Design a loose holder for a phone whose glass is being polished. The machine's fixture has pockets that are too small for this phone, so the holder adapts one of them.

- Pocket: 70 × 140 mm, corner radius 6 mm, 6 mm deep, in a flat board. Pockets lie side by side at 79 mm pitch, and neighbours may hold the same adapter.
- Phone: 71.5 × 146.7 × 7.4 mm, corner radius at least 9 mm, glass up.
- A flat 75 mm pad sweeps over the whole glass and past its ends. Nothing may stand higher than the glass.
- The pad presses with up to 40 N and drags sideways with up to 23 N.
- The operator drops the holder in and lifts it out by hand, without tools. It must not mark the phone.
- Dry abrasive dust.
- 600 a year; other phone sizes will follow in small numbers.

The phone is wider than the pocket, so it has to lie above the board. The nest is a block with a foot below and a recess on top.

The foot is 69.6 × 139.6 mm, which leaves 0.4 mm of play in the pocket. It is 6.3 mm high, so the nest rests on the pocket's floor and its overhang stays 0.3 mm clear of the board. There is only one seat, and it sets the height.

The upper part is 78 × 156 mm, leaving 1 mm between neighbours. Its recess, 72 × 147.2 mm with 8 mm corners, gives the phone 0.5 mm of play. It is 5 mm deep in a total height of 16 mm. The glass stands 2.4 mm proud for the pad and for fingers, and 4.7 mm of floor remains where the recess overhangs the foot.

A flat floor and plain walls would not suit a real phone. The camera of a phone this size stands about 1.5 mm out of its back, so the phone would rock on its lens under the pad's 40 N; its keys stand a few tenths out of its sides, where there is only 0.25 mm of room. So the floor has a relief 2 mm deep and 1 mm wider all round than the camera, and the walls have notches 1 mm deep beside the keys, open at the top, which leave 2 mm of wall. Where the relief overhangs the foot, 2.7 mm of floor remains; a total height of 14 mm would leave only 0.7 mm.

The brief does not place the camera or the keys. The relief allows for a camera of 32 × 34 mm, about 3 mm in from the phone's edges, at its top right with the glass up. The notches run from 19 to 78 mm below the phone's top edge, on both sides; their ends are rounded, so they have their full depth from 21 to 75 mm. Compare both with the phone itself before the first nest is milled.

Acetal is softer than the phone's glass and mills cleanly. Two set-ups from plate suit 600 a year, and another phone of about this size needs only a different recess, with reliefs to match.

The part in build123d (millimetres):

```python
"""Phone nest."""

from build123d import *

CUT = Mode.SUBTRACT
POCKET = (70, 140)
POCKET_DEEP = 6
POCKET_R = 6
NEST, NEST_R, NEST_H, NEST_FOOT, NEST_PLAY = (78, 156), 10, 16, POCKET_DEEP + 0.3, 0.4
NEST_RECESS = (72, 147.2)
NEST_RECESS_R = 8
PHONE_RECESS = 5
CAMERA, CAMERA_AT, CAMERA_ROOM, CAMERA_DEEP = (32, 34), (17, 53), 1, 2  # top right, with the glass up; compare with the phone
KEYS_L, KEYS_Y, KEYS_DEEP = 60, 25, 1  # one notch in each side wall
RELIEF_R = 3


def slab(size, radius, zs, spots=((0, 0),), mode=Mode.ADD):
    """A rounded rectangle, extruded between two heights."""
    with BuildSketch(Plane.XY.offset(zs[0])) as outline:
        with Locations(*[s[:2] for s in spots]):
            RectangleRounded(*size, radius)
    extrude(outline.sketch, zs[1] - zs[0], mode=mode)


recess = PHONE_RECESS

with BuildPart() as piece:
    slab([v - NEST_PLAY for v in POCKET], POCKET_R, (0, NEST_FOOT))
    slab(NEST, NEST_R, (NEST_FOOT, NEST_H))
    slab(NEST_RECESS, NEST_RECESS_R, (NEST_H - recess, NEST_H), mode=CUT)
    # camera relief in the floor, then the notches for the keys, cut as one slab across the recess
    slab([v + 2 * CAMERA_ROOM for v in CAMERA], RELIEF_R, (NEST_H - recess - CAMERA_DEEP, NEST_H - recess), [CAMERA_AT], CUT)
    slab((NEST_RECESS[0] + 2 * KEYS_DEEP, KEYS_L), RELIEF_R, (NEST_H - recess, NEST_H), [(0, KEYS_Y)], CUT)

result = piece.part
```
